This fixed body closes the gearing of a drive wheel on the motor side. Positions run along the axle from the wheel's mid-plane; the axle is 100 mm above the floor.

- It joins a spindle at +9 mm: 82 mm face, 40 mm pilot bore 3.5 mm deep.
- A shaft runs through the middle. Its bearing in the spindle, 35 mm across, ends at 6 mm, where this body holds the outer ring.
- It carries a wheel bearing of 95 mm bore from 9 to 27 mm, loaded with 7.4 kN at rest and 20 kN under 0.3 g sideways, inner ring standing still. A seal lip beyond it runs on 105 mm.
- The turning wheel ends at 35 mm. Its ring gear runs round the spindle's 82 mm face and ends at 8 mm.
- Three planet wheels, 61.2 mm across, turn 36 mm from the axis between 41.5 and 51.5 mm, one straight up. Their shafts run in needle bearings 14 × 20 × 12 mm.
- A motor flange seats at 53 mm in a 136 mm recess, 2 mm deep.
- Gears and wheel bearings share an oil bath that must be filled, checked and drained in place.
- It stays at least 15 mm off the floor.
- 600 a year.

The case is part of the axle as well as a cover, so it is C45, turned, milled and ground on its fits. A 39.96 mm pilot centres it in the spindle. Six counterbored M8 holes and a dowel hole tie the two together.

The bearing journal is 94.98 mm, a sliding fit under a standing inner ring, followed by the 105 mm seal track. Plain C45 is under 20 HRC, and the lip would wear a groove in it, so the track is induction hardened to at least 45 HRC, deep enough to leave 1 mm after grinding. The needle seats lie 6.5 mm beneath it and are finished after the hardening, which could distort them. From 36.5 mm, just past the wheel, the body widens to 146 mm. That leaves 27 mm above the floor.

Three 64 mm rooms, milled 12 mm deep, give each planet wheel 1.4 mm all round and leave a 5 mm outer wall. Behind each is a needle seat. The metal between the rooms is the motor's seat and holds six M5 threads.

A milled sump joins the two lower rooms, and a 4 mm hole lets oil through to the ring gear. Three M8 × 1 ports in the rim serve as filler, level and drain, with the drain at the lowest point of the sump. The wheel bearing lies lower than the 4 mm hole, so some oil stays in the wheel at a change; a second fill, run and drained, thins it out.

The model, in build123d:

```python
"""Gear case. With the spindle it forms the fixed planet carrier: it holds one wheel bearing, the planet wheels and the motor.
z runs along the axle from the wheel's mid-plane toward the motor; +y points down.
Gears, needles and wheel bearings share one bath: about 70 ml of ISO VG 150 gear oil, filled at the filler port, which a breather closes, until it shows at the level plug."""

import math
from build123d import *

EDGE, LEAD_IN = 0.5, 1  # chamfers
PILOT_PLAY, KEYED_PLAY = 0.04, 0.02  # off the spigot or shaft
CUP_SEAT = 0.03
PITCH = {3: 0.5, 4: 0.7, 5: 0.8, 6: 1, 8: 1.25}  # ISO coarse
CLEAR = {3: 3.4, 4: 4.5, 5: 5.5, 6: 6.6, 8: 9}
COUNTERBORE = {5: 9.5, 8: 14}
DOWEL_DEEP = 8.5
HUB_LAND = 9
WHEEL_BEARING = (95, 130, 18)
WHEEL_SEAL = (105, 120, 7)  # its track is induction hardened to at least 45 HRC, then ground
END_FLOAT = 0.2
OUTER_NEEDLE = (14, 20, 12)
MODULE = 1
SUN_TEETH = 12
PLANET_TEETH = 60
PLANET_R = MODULE * (SUN_TEETH + PLANET_TEETH) / 2
PLANET_ANGLES = (30, 150, 270)
SHOULDER = HUB_LAND + WHEEL_BEARING[2] + END_FLOAT / 2
CASE_SCREW_R = 32
CASE_SCREW_SINK = 8.5
CASE_DOWEL_R = 34
DOWEL_ANGLE = 90
CASE_SCREW_ANGLES = [a + side * 42 for a in PLANET_ANGLES for side in (-1, 1)]
CASE_PILOT, CASE_PILOT_Z, CASE_OD, CASE_BACK, CASE_FLOOR, CASE_END = 40, 6, 146, 36.5, 41, 55
CASE_RECESS, CASE_LAND, LOBE_D, CASE_MIDDLE, CASE_WAY, JOURNAL_WAY = 136, 53, 64, 60, 30, 15
SUMP_W, OIL_WAY_D, OIL_WAY_R = 24, 4, 43
PORT_Z, PORT_D, PORT_PITCH, PORT_THREAD = 46, 8, 1, 11
PORTS = {"drain": (90, 26), "level": (6, 16), "filler": (330, 46)}  # angle from +x downward, and depth
COVER_SCREW_R, COVER_THREAD = 62, 10  # the screws pass the motor's corners
COVER_SCREW_ANGLES = [a + side * 48 for a in PLANET_ANGLES for side in (-1, 1)]
DOWN = (Align.CENTER, Align.CENTER, Align.MAX)


def polar(r, angle, *z):
    return (r * math.cos(math.radians(angle)), r * math.sin(math.radians(angle)), *z)


def ring_of(r, angles, z, turned_over=False):
    return [Pos(*polar(r, a, z)) * Rot(180 * turned_over, 0, 0) for a in angles]


def radial(angle, r, z):
    """A place on a radius, with its z axis pointing along it."""
    return Plane(origin=polar(r, angle, z), x_dir=(0, 0, 1), z_dir=polar(1, angle, 0)).location


def chamfered(profile):
    """A turned outline of (diameter, z) corners; a third number chamfers that corner."""
    out = []
    for k, (d, z, *size) in enumerate(profile):
        for other in (profile[k - 1], profile[(k + 1) % len(profile)]) if size else ():
            part = size[0] / math.hypot((other[0] - d) / 2, other[1] - z)
            out.append((d + (other[0] - d) * part, z + (other[1] - z) * part))
        out += [] if size else [(d, z)]
    return out


def half_section(profile):
    with BuildSketch(Plane.XZ) as section:
        Polygon(*[(d / 2, z) for d, z in chamfered(profile)], align=None)
    return section.sketch


def drill(d, deep):
    Cylinder(d / 2, deep, align=DOWN, mode=Mode.SUBTRACT)


def dowel_hole(d, deep):
    drill(d, deep)
    Cone(d / 2, d / 2 + 0.3, 0.3, align=DOWN, mode=Mode.SUBTRACT)


def tap(m, deep):
    """A blind thread, drilled two pitches deeper."""
    drill(m, deep)
    drill(m - PITCH[m], deep + 2 * PITCH[m])


def counterbore(m, sink, deep):
    drill(CLEAR[m], deep)
    drill(COUNTERBORE[m], sink)


WHEEL_JOURNAL = WHEEL_BEARING[0] - KEYED_PLAY
OUTER_CUP_SEAT = OUTER_NEEDLE[1] - CUP_SEAT
GEAR_CASE = [(CASE_WAY, CASE_PILOT_Z, EDGE), (CASE_PILOT - PILOT_PLAY, CASE_PILOT_Z, EDGE), (CASE_PILOT - PILOT_PLAY, HUB_LAND), (WHEEL_JOURNAL, HUB_LAND, EDGE),
             (WHEEL_JOURNAL, SHOULDER), (WHEEL_SEAL[0], SHOULDER, LEAD_IN), (WHEEL_SEAL[0], CASE_BACK), (CASE_OD, CASE_BACK, EDGE), (CASE_OD, CASE_END, EDGE),
             (CASE_RECESS, CASE_END, EDGE), (CASE_RECESS, CASE_LAND), (CASE_MIDDLE, CASE_LAND), (CASE_MIDDLE, CASE_FLOOR), (CASE_WAY, CASE_FLOOR)]
LOW_PLANET = polar(PLANET_R, PLANET_ANGLES[0])
SUMP_FLOOR, PORT_PLACES = LOW_PLANET[1] + LOBE_D / 2, {name: radial(angle, CASE_OD / 2, PORT_Z) for name, (angle, _) in PORTS.items()}

with BuildPart() as case:
    revolve(half_section(GEAR_CASE), Axis.Z)
    with Locations(ring_of(PLANET_R, PLANET_ANGLES, CASE_LAND)):
        drill(LOBE_D, CASE_LAND - CASE_FLOOR)
    with Locations((0, SUMP_FLOOR, CASE_FLOOR)):  # the sump joins the two lower rooms
        Box(2 * LOW_PLANET[0], SUMP_W, CASE_LAND - CASE_FLOOR, align=(Align.CENTER, Align.MAX, Align.MIN), mode=Mode.SUBTRACT)
    with Locations((0, OIL_WAY_R, CASE_FLOOR)):  # from there to the ring gear
        drill(OIL_WAY_D, CASE_FLOOR - HUB_LAND)
    for name, (_, deep) in PORTS.items():
        with Locations(PORT_PLACES[name]):
            drill(PORT_D, PORT_THREAD)
            drill(PORT_D - PORT_PITCH, deep)
    with Locations(ring_of(PLANET_R, PLANET_ANGLES, CASE_FLOOR)):
        dowel_hole(OUTER_CUP_SEAT, OUTER_NEEDLE[2] + LEAD_IN)
        drill(JOURNAL_WAY, CASE_FLOOR - HUB_LAND)
    with Locations(ring_of(CASE_SCREW_R, CASE_SCREW_ANGLES, CASE_FLOOR)):
        counterbore(8, CASE_SCREW_SINK, CASE_FLOOR - HUB_LAND)
    with Locations(ring_of(COVER_SCREW_R, COVER_SCREW_ANGLES, CASE_LAND)):
        tap(5, COVER_THREAD)
    with Locations(ring_of(CASE_DOWEL_R, [DOWEL_ANGLE], HUB_LAND, True)):
        dowel_hole(6, DOWEL_DEEP)

result = case.part
```
